Each press lever in our strapping tool swings on one of these, two to a tool, so 2,400 a year. Positions run along the pin's axis, in mm, from the middle of the press.

The lever has an 11 mm bore and is 27.4 wide. On one side a side plate, fitted after the pin, has a 10 mm hole from −23.5 to −14.8. On the other, the housing wall has a 9 mm hole from 14.8 to 31.5, with flat faces at both ends. The lever loads the pin with up to 31 kN, shared about equally by the two holes.

Packers must be able to raise or lower the lever's pivot by 0.3 to suit the strap, and then lock it. They can only reach the outside of the housing wall, with a screwdriver and a spanner. Grease arrives at the side plate's end and has to get into the lever's bore.

The adjustment comes from the pin itself: its middle is 0.3 mm eccentric to its ends, so turning it moves the lever's pivot up or down by that amount.

The diameters step 9.98, 10.96 and 8.98 mm. The pin goes in from the open side, and the side plate then slips over its near end. The eccentric's shoulder sits against the housing wall, and a nut on an M8 thread pulls it tight there, which locks the setting. A 1.5 mm slot in the threaded end takes the screwdriver.

Half the load, 15.5 kN, shears the smallest bearing section: 15,500 / 63.3 = 245 MPa. The surface also has to resist wear under a swinging lever, so I use 16MnCr5, turned, case-hardened and ground on all three diameters. A groove 2 mm wide and 0.6 mm deep along the eccentric carries grease through the lever's bore.

Bending is harder on the pin than shear, and a pin that fits these holes is too weak for it. With the load spread evenly along the lever and the holes, the side plate's hole lies nearer and takes 31,000 × 23.15 / 42.3 = 16,970 N. The moment peaks where the lever has put as much on the pin, 15 mm in from its near face: 16,970 × (5.45 + 7.5) = 219,800 N mm. That makes 219,800 / 129 = 1,700 MPa in the eccentric, where the core of 16MnCr5 yields at about 600. A stronger steel won't save it: even maraging steel, which yields at about 1,900 MPa, would soon crack under a load that returns at every stroke.

So I have no cure within the brief, and the lead engineer must choose between a thicker pin and a lower load. At 384 MPa this pin carries only 31 × 384 / 1,700 = 7 kN, while the die needs about 12.5 kN from each lever, so I advise the thicker pin. Its eccentric must be 18 mm (384 MPa) and both ends 14 mm (14,030 × 8.35 / 269 = 436 MPa at the wall), with an M12 thread and nut. Such an eccentric reaches 9 mm from the pivot, but the raised die carrier comes within 7.5 mm of it and the die spring's shelf within 8.8, so the pivots must also move up and further apart, and the levers, links, side plate and housing must be redrawn to suit. The model below fits the holes in the brief, with the 10.96 mm eccentric and the M8 thread, and no pin should be made from it until that choice is taken.

CAD program (CadQuery, mm):

```python
"""Pivot pin. The lever swings on its eccentric middle; a screwdriver turns it from behind, and a nut locks it.

z starts at the near end, which lies at -34 from the middle of the press, and runs toward the thread.
"""

import cadquery as cq

ROOM = 14
ROOM_BACK = 14.3
WALL_Y = 32
SPOT = 0.5
PIN_END = -34
PIN_DS = (10, 11, 9)
ECCENTRIC = 0.3
PIVOT_D = PIN_DS[1]
LOW = (True, True, False)


def lathe(profile):
    """A round body from its (radius, z) outline."""
    return cq.Workplane("XZ").polyline(profile).close().revolve(360, (0, 0, 0), (0, 1, 0))


def rod(d, start, end, lead=0.5):
    """Outline of a plain length with both ends chamfered."""
    return [(d / 2 - lead, start), (d / 2, start + lead), (d / 2, end - lead), (d / 2 - lead, end)]


def solid(outside):
    return lathe([(0, outside[0][1]), *outside, (0, outside[-1][1])])


GREASE_W = 2
NUT_Y = WALL_Y - SPOT
CAM_FROM, CAM_TO, PIN_NECK, PIN_L = [y - PIN_END for y in (0.1 - ROOM, ROOM_BACK + SPOT, NUT_Y - 3, NUT_Y + 7.5)]
CAM_D, PIN_THREAD, PIN_SLOT, PIN_GROOVE = PIVOT_D - 0.04, (8, 1.25), (1.5, 2), 0.6
PIN_NEAR = [*rod(PIN_DS[0] - 0.02, 0, CAM_FROM, 0.6)[:2], (PIN_DS[0] / 2 - 0.01, CAM_FROM)]
PIN_FAR = [(PIN_DS[2] / 2 - 0.01, CAM_TO), *rod(PIN_DS[2] - 0.02, CAM_TO, PIN_NECK, 0.49)[2:], *rod(PIN_THREAD[0], PIN_NECK, PIN_L, 0.8)[2:]]

cam = cq.Workplane("XY", origin=(ECCENTRIC, 0, CAM_FROM)).circle(CAM_D / 2).extrude(CAM_TO - CAM_FROM)
# grease groove
groove = cq.Workplane("XY", origin=(ECCENTRIC + CAM_D / 2, 0, 0)).box(2 * PIN_GROOVE, GREASE_W, PIN_L, centered=LOW)
slot = cq.Workplane("XY", origin=(0, 0, PIN_L)).box(2 * PIVOT_D, PIN_SLOT[0], 2 * PIN_SLOT[1])

result = solid(PIN_NEAR + PIN_FAR).union(cam).cut(groove).cut(slot)
```
